The underside of a small outdoor steering servo needs closing below its circuit board, and the lead must not pull on its solder joints. Datum: centre of the joint face with the housing above; depths are measured down from it, in mm.

- Housing above: 23 × 12 outside, 0.9 walls. Two rebates in its long walls, 13.1 long, centred on x 1.5, reach y ±5.55 and are 0.8 high.
- Motor: 10 across, with flats 8 apart facing ±x, centred on x −6.3, y 0. Its body reaches down to the top of the board, at depth 2.3.
- Board: x −10.1 to 9.0, 9.2 wide, underside at depth 2.9. Its corners are cut at 45°, by 2.1 at the −x end and 1.4 at the +x end, to pass the screws. It hangs from soldered joints that must survive a knock.
- Solder points reach depth 3.6.
- Lead: three bonded 1.2 wires side by side, leaving at the +x end directly under the joint face.
- Four M1.2 screws at (±10, ±4.5) come from below, with heads 2.0 across and 0.4 high that must not stand proud.
- Depth available: 7.4.
- Splashes, −10 to 50 °C.
- 100,000 pieces a year.

Solder points at 3.6 mm set the depth. With a 0.9 mm floor and 0.8 mm of air the cover is 5.3 mm deep, well inside the 7.4 mm. It is injection moulded in glass-filled PBT, with half a degree of draft.

Two tongues, 0.4 mm thick and 0.7 mm high, enter the rebates with 0.05 mm of play a side. They locate the cover and lengthen the way in for splashes. Four ledges end 0.15 mm below the board's edges: they do not touch it in use, but limit how far a knock can bend it and its joints.

The lead lies in an open notch 1.2 mm deep, so it is simply laid in and clamped as the cover closes. A ridge 0.25 mm high narrows the notch to 0.95 mm and bites into the insulation. The corners of the base are sunk 0.4 mm, so the screw heads finish flush.

CAD program (CadQuery, mm):

```python
"""Bottom cover. The origin is the centre of its underside, with z up; the joint face, the brief's datum, lies at z = COVER_H."""

from math import atan2, degrees, hypot, radians, tan
import cadquery as cq

LENGTH, WIDTH = 23, 12
WALL = 0.9
DRAFT = 0.5
COVER_H = 5.3
MIDDLE_H = 10.6
CORNER_R = 0.8
EDGE_R = 0.3
RELIEF, RELIEF_H = 2.6, 0.4  # corners of the base, sunk for the screw heads
FIT = 0.05  # play a side where the case parts locate each other
LEAD_IN = 0.3
TONGUE_X, TONGUE_L, TONGUE_T, TONGUE_H = 1.5, 13, 0.4, 0.7
RIB_T, ROOM_R, FLOOR_R = 0.75, 0.45, 0.25
LEDGE_XS, LEDGE_W, LEDGE_GAP = (-4.5, 6.5), 0.8, 0.15
MOTOR_ROOM_D = 10.4
NOTCH_DRAFT, GRIP_W, GRIP_H = 5, 0.5, 0.25
SCREW_X, SCREW_Y = 10, 4.5
SCREW_HEAD_D = 2
SCREW_CLEAR_D = 1.3
CHANNEL_W = 1.5
COLUMN_R = 1.45
HEAD_BOSS_Z = 2
# gears: module, teeth
MOTOR_PINION, WHEEL_A = (0.2, 10), (0.2, 48)
PINION_C, OUTPUT_WHEEL = (0.3, 9), (0.3, 31)
TAPER = 0.1
OUTPUT_X = 5.5
MOTOR_L = 12
BOARD_T = 0.6
WIRE_D = 1.2


def pitch_d(gear):
    module, teeth = gear
    return module * teeth


PIN_X = OUTPUT_X - (pitch_d(PINION_C) + pitch_d(OUTPUT_WHEEL)) / 2
MOTOR_X = PIN_X - (pitch_d(MOTOR_PINION) + pitch_d(WHEEL_A)) / 2
ROOM_L, ROOM_W = LENGTH - 2 * WALL, WIDTH - 2 * WALL
SCREWS = [(i * SCREW_X, j * SCREW_Y) for i in (-1, 1) for j in (-1, 1)]
MOTOR_END_SCREWS, LEAD_END_SCREWS = SCREWS[:2], SCREWS[2:]
SEAM_Z = COVER_H + MIDDLE_H
MOTOR_Z = SEAM_Z - WALL
BOARD_Z = MOTOR_Z - MOTOR_L
UP = (True, True, False)


def lower_room():
    """The room for motor, potentiometer and board at the lower seam. It follows the motor at one end, where two screws lie in open channels, and passes the other two."""
    # a plate below z = 0, whose top face gives the outline
    room = (
        cq.Workplane("XY")
        .moveTo(MOTOR_X, 0)
        .circle(MOTOR_ROOM_D / 2)
        .extrude(-1)
        .moveTo(MOTOR_X + LENGTH / 2, 0)
        .rect(LENGTH, ROOM_W)
        .extrude(-1)
        .intersect(cq.Workplane("XY").rect(ROOM_L, WIDTH).extrude(-1))
        .cut(cq.Workplane("XY").pushPoints(LEAD_END_SCREWS).circle(COLUMN_R).extrude(-1))
        .edges("|Z")
        .filter(lambda e: e.Center().x > 0)
        .fillet(ROOM_R)
    )
    for x, y in MOTOR_END_SCREWS:
        channel = (
            cq.Workplane("XY")
            .pushPoints([((x + MOTOR_X) / 2, y / 2)])
            .slot2D(hypot(x - MOTOR_X, y) + CHANNEL_W, CHANNEL_W, degrees(atan2(y, x - MOTOR_X)))
            .extrude(-1)
        )
        room = room.union(channel)
    return room.faces(">Z").wires()


def pocket(plan, depth):
    """A moulded room from z = 0 up, with draft and a rounded floor."""
    return (
        cq.Workplane("XY")
        .add(plan)
        .toPending()
        .extrude(depth, taper=DRAFT, combine=False)
        .faces(">Z")
        .edges()
        .fillet(FLOOR_R)
    )


def lead_notch(x, length):
    """The way of the flat lead through the cover's end wall, from x on."""
    low, high = 1.5 * WIRE_D, 1.5 * WIRE_D + WIRE_D * tan(radians(NOTCH_DRAFT))
    return (
        cq.Workplane("YZ", origin=(x, 0, 0))
        .polyline([(-low, COVER_H - WIRE_D), (low, COVER_H - WIRE_D), (high, COVER_H), (-high, COVER_H)])
        .close()
        .extrude(length)
    )


room, notch = pocket(lower_room(), COVER_H - WALL), lead_notch(ROOM_L / 2 - WALL, 3 * WALL)

# shell, drawn with the joint face down and then turned over
cover = (
    cq.Workplane("XY")
    .placeSketch(cq.Sketch().rect(LENGTH, WIDTH).vertices().fillet(CORNER_R))
    .extrude(COVER_H, taper=DRAFT)
    .faces(">Z")
    .edges()
    .fillet(EDGE_R / 2)
    .cut(room)
    .rotate((0, 0, 0), (1, 0, 0), 180)
    .translate((0, 0, COVER_H))
)

# bosses that close the channels over the screw heads
bosses = (
    cq.Workplane("XY", origin=(0, 0, WALL))
    .pushPoints(MOTOR_END_SCREWS)
    .circle(COLUMN_R - FIT)
    .extrude(HEAD_BOSS_Z - WALL)
)

# corner reliefs
reliefs = (
    cq.Workplane("XY")
    .rarray(LENGTH, WIDTH, 2, 2)
    .box(2 * RELIEF, 2 * RELIEF, RELIEF_H, centered=UP)
    .edges("|Z")
    .fillet(SCREW_HEAD_D / 2)
)

# tongues
inner, outer, top = ROOM_W / 2, ROOM_W / 2 + TONGUE_T, COVER_H + TONGUE_H
tongues = (
    cq.Workplane("YZ", origin=(TONGUE_X, 0, 0))
    .polyline([(inner, COVER_H), (outer, COVER_H), (outer, top - LEAD_IN), (outer - TAPER, top), (inner, top)])
    .close()
    .extrude(TONGUE_L / 2, both=True)
    .mirror("XZ", union=True)
)

# ledges that catch the board in a knock
ledges = (
    cq.Workplane("XY", origin=(0, 0, WALL))
    .pushPoints([(x, j * (ROOM_W - LEDGE_W / 2) / 2) for x in LEDGE_XS for j in (-1, 1)])
    .rect(RIB_T, 1.5 * LEDGE_W)
    .extrude(BOARD_Z - BOARD_T - LEDGE_GAP - WALL)
)

# ridge that bites into the lead's insulation
ridge = cq.Workplane("XY", origin=(LENGTH / 2 - WALL / 2, 0, COVER_H - WIRE_D)).box(
    GRIP_W, 4 * WIRE_D, GRIP_H, centered=UP
)

# screw holes, run out above the joint face
screw_holes = (
    cq.Workplane("XY", origin=(0, 0, RELIEF_H))
    .pushPoints(SCREWS)
    .circle(SCREW_CLEAR_D / 2)
    .extrude(COVER_H, taper=-DRAFT)
)

result = (
    cover.union(bosses)
    .cut(reliefs)
    .union(tongues)
    .union(ledges)
    .cut(notch)
    .union(ridge)
    .cut(screw_holes)
)
```
